- Rear support of a timber kerb that keeps passing trucks off a machine's side.
- Datum: floor level, below the middle of the face that the timber lies against.
- Timber: 70 mm thick and 220 mm high, its middle 125 mm up. Two M10 bolts pass through it at 65 and 185 mm, and can be tightened only from the timber's side.
- The post stands on a 10 mm floor plate, and its 5 mm lid ends at 245 mm.
- A bar 40 mm wide and 160 mm long, tapped for the bolts, goes inside behind that face.
- A truck may push the timber with 3 kN at the post, up to 235 mm above the floor.
- 80 a year; indoors.

A square tube gives the timber a flat face and hides the tapped bar, so I saw 100 x 100 x 5 mm S235 tube to 230 mm, the height between floor plate and lid. Inside it is 90 mm wide, which leaves 25 mm on each side of the bar to weld it in.

Two 11 mm holes, 60 mm above and below the middle, go through the front wall only. They clear the M10 bolts, and the thread is in the bar behind.

Strength does not set the size. A push of 3 kN at 225 mm above the floor plate makes 675 N m, which is only 12 MPa in this section. The wide face is there to back the timber and to spread the weld on the floor plate.

The part in CadQuery (millimetres):

```python
"""Kerb post. The origin is the tube's middle, 125 mm above the floor and 50 mm behind the face that the timber lies against.
X runs up, and +Y points to the timber.
"""

import cadquery as cq

SHELL_T = 5
PLATE_T = 10
KERB_POST = (100, 100, 5)
CLEAR = {5: 5.5, 6: 6.6, 8: 9, 10: 11, 12: 14}  # clearance holes
GUIDE_H = 245
GUIDE_SHELL_H = GUIDE_H - PLATE_T - SHELL_T
KERB_Z = 125
KERB_BOLT_Z = (65, 185)


def tube(size, length):
    w, h, wall = size
    outer = cq.Workplane("XY").box(length, w, h).edges("|X").fillet(2 * wall)
    inner = (
        cq.Workplane("XY")
        .box(length, w - 2 * wall, h - 2 * wall)
        .edges("|X")
        .fillet(wall)
    )
    return outer.cut(inner)


size = KERB_POST
length = GUIDE_SHELL_H
holes = [(z - KERB_Z, 0) for z in KERB_BOLT_Z]

bolt_holes = (
    cq.Workplane("XZ", origin=(0, size[0] / 2, 0))
    .pushPoints(holes)
    .circle(CLEAR[10] / 2)
    .extrude(size[2] + 1, both=True)
)

result = tube(size, length).cut(bolt_holes)
```
